Inside a driven conveyor roller, this part carries the torque of the built-in gearmotor's output shaft to the steel tube, which is 48.6 mm outside and 45.6 mm in the bore. Measured from the tube's cable end, the shaft's hexagon, 7.95 mm across flats with its corners rounded to 0.5 mm, runs from 154 to 166 mm and a 7.8 mm round pilot ends at 170 mm; the shaft slides in blind after the part is fixed, and the part then also carries the drive's inner end. The standing gearbox reaches 153 mm and the space beyond it is free to 197 mm, the torque is up to 1,250 N mm in either direction, the roller runs continuously at -10 to 40 °C, and 20,000 parts are needed a year.

The torque has to cross from a small hexagon to a 45.6 mm bore. Die-cast A380 gives boss, web and rim in one piece, with web and rim about 3.5 mm thick.

The hexagon is broached to 8 mm, 0.05 mm free, so the shaft slides in. A cone 10 mm wide at the mouth catches the 7.8 mm pilot even 1.1 mm off centre. Each flat takes about 1,250 / (6 × 2) = 104 N, spread over some 10 mm.

A knurled band of 45.7 mm presses into the tube. At -10 °C the aluminium shrinks only 45.7 × 0.000011 × 30 = 0.015 mm more than the steel. The leading half is smaller and drafted, so it enters freely before the knurl bites.

In that half, three drilled conical seats take dents punched into the tube. If the knurl slipped, each dent would carry 1,250 / (3 × 22.8) = 18 N. The web stands behind the seats and backs them against the punches.

The model, in CadQuery:

```python
"""Drive hub. Its knurled band is pressed into the empty tube on a mandrel, whose hexagon turns the drilled seats to the punches. The hexagon fits the mandrel six ways and only every other one is right, so a seat is set to a mark on the mandrel. The web backs the dimples.

z = 0 is the boss's mouth, 155 mm from the tube's cable end; z points into the tube."""

from math import cos, radians, sin, tan
import cadquery as cq

HUB_PRESS = 0.1
ROUND = 1
DRAFT = 3
CHAMFER, LEAD, LEAD_DROP = 0.5, 1, 0.3
CABLE_BEARING = dict(name="ball bearing 6001-2RS C3", bore=12, d=28, width=8, ring=17.1)
REAR_BEARING = dict(name="BEARING 696", bore=6, d=15, width=5, ring=8.9)
FRONT_BEARING = dict(name="BEARING 6800", bore=10, d=19, width=5, ring=12.9)
OUTPUT_BEARING = dict(name="ball bearing 6900-2Z C3", bore=10, d=22, width=6, ring=13.8)
TUBE_D = 48.6
TUBE_WALL = 1.5
BEARING_AT = 1
SOCKET_L = 11
HEX_ROUND = 0.5
LEAD_ROOM = 11
WAVE_ROOM = 1
STACK_L = 40
OVERHANG = 13
COIL_CLEAR = 3
NECK_L = 6.5
FAST_W = 5
SLOW_W = 7
END_FLOAT = 0.25
CARRIER_T = 5
WASHER_T = 0.5
DRIVE_AF = 8
COLLAR_T = 1
HUB_GAP, HUB_L, HUB_NOSE_D, HUB_BAND, HUB_RIM_T, SPOT_D, SPOT_ANGLE = 4, 12, 13.5, 6, 3.5, 6, 118
DENTS, DIMPLE_AT, DIMPLE_TURN = 3, 164, -90
DIMPLE = dict(d=TUBE_D, bore=TUBE_D - 2 * TUBE_WALL, punch=2, depth=1.4)
HUB_D = DIMPLE["bore"] + HUB_PRESS
SPOT_TIP = TUBE_D / 2 + DIMPLE["punch"] - DIMPLE["depth"] - (DIMPLE["punch"] + TUBE_WALL) / sin(radians(SPOT_ANGLE / 2))
REAR_SHIELD_AT = BEARING_AT + CABLE_BEARING["width"]
WAVE_AT = REAR_SHIELD_AT + SOCKET_L + LEAD_ROOM
ROTOR_AT = WAVE_AT + WAVE_ROOM
STACK_AT = ROTOR_AT + REAR_BEARING["width"] + COIL_CLEAR + OVERHANG
FRONT_SHIELD_AT = STACK_AT + STACK_L + OVERHANG + COIL_CLEAR
RING_AT = FRONT_SHIELD_AT + FRONT_BEARING["width"] + NECK_L - WASHER_T
FAST_AT = RING_AT + WASHER_T + END_FLOAT
SUN_CARRIER_AT = FAST_AT + FAST_W + END_FLOAT
SLOW_AT = SUN_CARRIER_AT + CARRIER_T + WASHER_T + END_FLOAT
OUTPUT_AT = SLOW_AT + SLOW_W + END_FLOAT
OUTPUT_BEARING_AT = OUTPUT_AT + CARRIER_T + COLLAR_T
HUB_AT = OUTPUT_BEARING_AT + OUTPUT_BEARING["width"] + HUB_GAP


def lean(height, angle=DRAFT):
    return height * tan(radians(angle))


def hexagon(across, height, turn, corner=HEX_ROUND):
    radius = across / 2 / cos(radians(30))
    angles = [radians(turn + 60 * i) for i in range(6)]
    return (
        cq.Workplane("XY")
        .polyline([(radius * cos(a), radius * sin(a)) for a in angles])
        .close()
        .extrude(height)
        .edges("|Z")
        .fillet(corner)
    )


def hub_body():
    rim, floor, bore = HUB_D / 2, HUB_L - HUB_RIM_T, DRIVE_AF / 2 - CHAMFER
    groove_corners = cq.selectors.BoxSelector((-rim, -rim, floor - 0.1), (rim, rim, floor + 0.1))
    return (
        cq.Workplane("XZ")
        .polyline([
            (bore, LEAD + CHAMFER), (DRIVE_AF / 2 + LEAD, 0), (HUB_NOSE_D / 2, 0), (HUB_NOSE_D / 2 + lean(floor), floor),
            (rim - HUB_RIM_T - lean(floor), floor), (rim - HUB_RIM_T, 0), (rim, 0), (rim, HUB_BAND - LEAD), (rim - LEAD_DROP, HUB_BAND),
            (rim - LEAD_DROP - lean(HUB_L - HUB_BAND), HUB_L), (bore, HUB_L)])
        .close()
        .revolve(360, (0, 0, 0), (0, 1, 0))
        .edges(groove_corners)
        .fillet(ROUND)
    )


depth = lean(SPOT_D / 2, 90 - SPOT_ANGLE / 2)
spot = cq.Solid.makeCone(0, SPOT_D / 2, depth, dir=cq.Vector(1, 0, 0))
spots = (
    cq.Workplane("XY", origin=(0, 0, DIMPLE_AT - HUB_AT))
    .polarArray(SPOT_TIP, 0, 360, DENTS)
    .eachpoint(lambda loc: spot.moved(loc), useLocalCoordinates=True)
)

result = hub_body().cut(spots).cut(hexagon(DRIVE_AF, HUB_L, -DIMPLE_TURN))
```
